This is the middle reduction of a toy's wheel drive, needed 400,000 times a year (two per toy). It turns freely on a fixed 1.0 mm steel pin, in grease.

Depths run along the pin from the gearbox's joint plane. A thrust pad, 2.4 mm across, ends at 0.5 mm, and the housing wall is at 6.0.

All teeth are module 0.3, 20°. The driver has 9 teeth, shifted +0.4, at 7.35 mm centres and depths 1.35 to 3.75. Reduce it by 4.44. Behind those teeth the driver has a crown, 5.25 mm in radius, reaching depth 1.97. The driven gear has 30 teeth, shifted −0.4, at 5.85 mm centres and depths 4.0 to 5.4; reduce by 3.33. In one of the two positions a 15-tooth idler, unshifted, also meshes at 3.72 mm, depths 4.2 to 5.9, and its pin's head starts at 3.75.

Stall torque here is 2.4 mN·m; the running speed is 900 rpm. The driven gear slides into mesh from the end.

The ratios and centres settle the teeth: 40 to take the drive in, 9 to pass it on. Moulding both as one PA6 piece keeps them concentric and needs no joint to carry the torque.

The depths are tight. The large gear fills 2.4 to 3.6 mm, so it passes over the crown with 0.43 mm to spare and stays 0.4 mm short of the driven gear. The idler pin's head is only 0.15 mm away. That is why end play is held to 0.1 mm at each end, between a 2.8 mm hub on the pad and the pinion's face at the wall.

The pinion is shifted out by 0.4 module, which strengthens its nine teeth and leaves 0.55 mm between root and bore. The large gear is shifted in by the same amount to keep the centres. At stall the pinion carries 2.4 / 1.35 = 1.8 N, about 12 MPa in its teeth.

The bore is 1.08 mm, with chamfers at both mouths. The pinion's tooth ends are chamfered too, so the driven gear slides in.

CAD program (CadQuery, mm):

```python
"""Second gear."""

import math
import cadquery as cq

LEAD_IN = 0.3
PIN_RUN = 1.08
MODULE, PRESSURE, BACKLASH = 0.3, 20.0, 0.05
PINION_TEETH = 9
SECOND_TEETH = 40
SHIFT = 0.4
PAD_DEPTH = 0.5
HUB_IN = PAD_DEPTH + 0.1
INNER_GEARS = (2.4, 3.6)
HUB_OUT = 5.9
SECOND_HUB = 2.8


def gear(teeth, shift, start, end):
    """An involute spur gear with a tooth on +X, between two heights."""
    pitch, step = MODULE * teeth / 2, 2 * math.pi / teeth
    base, root, tip = pitch * math.cos(math.radians(PRESSURE)), pitch - (1.25 - shift) * MODULE, pitch + min(1 + shift, 1.2) * MODULE
    middle = (root + tip) / 2

    def involute(r):
        a = math.acos(min(1, base / r))
        return math.tan(a) - a

    def half(r):
        thickness = MODULE * (math.pi / 2 + 2 * shift * math.tan(math.radians(PRESSURE))) - BACKLASH / 2
        return thickness / (2 * pitch) + involute(pitch) - involute(r)

    def at(r, a):
        return (r * math.cos(a), r * math.sin(a))

    outline = cq.Workplane("XY", origin=(0, 0, start)).moveTo(*at(root, -half(root)))
    for k in range(teeth):
        a = k * step
        if k:
            outline = outline.lineTo(*at(root, a - half(root)))
        outline = (
            outline.threePointArc(at(middle, a - half(middle)), at(tip, a - half(tip)))
            .lineTo(*at(tip, a + half(tip)))
            .threePointArc(at(middle, a + half(middle)), at(root, a + half(root)))
        )
    return outline.close().extrude(end - start)


def lead_in(d, at, way, size=LEAD_IN):
    """The chamfer of a bore of diameter d, at a mouth that opens along Z (way 1) or against it."""
    cone = cq.Solid.makeCone(
        d / 2 - 0.1, d / 2 + size + 0.1, size + 0.2,
        pnt=cq.Vector(0, 0, at - way * (size + 0.1)), dir=cq.Vector(0, 0, way),
    )
    return cq.Workplane(obj=cone)


def tooth_lead(teeth, shift, at, way):
    """The chamfer on the ends of teeth that slide into mesh, at a face that looks along Z (way 1) or against it."""
    tip = MODULE * (teeth / 2 + min(1 + shift, 1.2))
    return (
        cq.Workplane("XZ")
        .polyline([(tip - LEAD_IN - 0.1, at + way * 0.1), (tip + 0.1, at + way * 0.1), (tip + 0.1, at - way * (LEAD_IN + 0.1))])
        .close()
        .revolve(360, (0, 0), (0, 1))
    )


second = (
    cq.Workplane("XY", origin=(0, 0, HUB_IN))
    .circle(SECOND_HUB / 2)
    .extrude(INNER_GEARS[0] - HUB_IN)
    .union(gear(SECOND_TEETH, -SHIFT, *INNER_GEARS))
    .union(gear(PINION_TEETH, SHIFT, INNER_GEARS[1], HUB_OUT))
    .faces(">Z")
    .workplane(origin=(0, 0, HUB_OUT))
    .hole(PIN_RUN)
    .cut(lead_in(PIN_RUN, HUB_IN, -1))
    .cut(lead_in(PIN_RUN, HUB_OUT, 1, 0.2))
    .cut(tooth_lead(PINION_TEETH, SHIFT, HUB_OUT, 1))
)

result = second
```
